Once a valve's pressure has been set, its adjusting screw has to stay put through years of vibration on a boom lift. Design the nut that locks it.

The datum is the housing's flat outer end, a face 16.9 mm across with a 10.5 mm hole. An M10 x 1 screw stands 7.2 mm out of it, with a hex-key socket in its end that must stay within reach. A flange on the screw, inside the housing, takes the opposite pull.

Tightening is 9.5 Nm by ordinary open spanner, which pulls the screw with about 4.8 kN. The nut will be loosened and tightened a few times in its life, and it stands in rain and washing water. 10,000 are needed a year.

The pull is modest for an M10 thread, so plain cold-heading steel, C10C, is enough. The nut is headed to shape, tapped and zinc plated against the weather.

A 15 mm hexagon suits an ordinary spanner and stays inside the 16.9 mm end face. Its bearing face is 14.8 mm across, so against the 10.5 mm hole it has 85 mm² and presses with 56 MPa.

Height is 5.2 mm, or five turns of thread. With about half the thread cylinder in shear, some 77 mm², the pull makes roughly 60 MPa. The screw still stands 2 mm clear, so its socket is easy to reach.

Both faces are chamfered and the corners are taken down to 16.5 mm, so the nut can go on either way round.

CAD program (CadQuery, mm):

```python
"""Locknut."""

import math

import cadquery as cq

EDGE = 0.2
LOCK_AF, LOCK_CORNER_D, LOCK_W, LOCK_CHAMFER = 15.0, 16.5, 5.2, 0.7
LOCK_D = 10.0
LOCK_OUTSIDE = [(LOCK_AF - EDGE, 0), (LOCK_CORNER_D, LOCK_CHAMFER), (LOCK_CORNER_D, LOCK_W - LOCK_CHAMFER), (LOCK_AF - EDGE, LOCK_W)]


def solid_section(points):
    """The half section through a list of (diameter, z), closed along the axis."""
    outline = [(0, points[0][1]), *[(d / 2, z) for d, z in points], (0, points[-1][1])]
    return cq.Workplane("XZ").polyline(outline).close()


hexagon = (
    cq.Workplane("XY")
    .polygon(6, LOCK_AF / math.cos(math.pi / 6))
    .circle(LOCK_D / 2)
    .extrude(LOCK_W)
)
locknut = solid_section(LOCK_OUTSIDE).revolve(360, (0, 0, 0), (0, 1, 0)).intersect(hexagon)

result = locknut
```
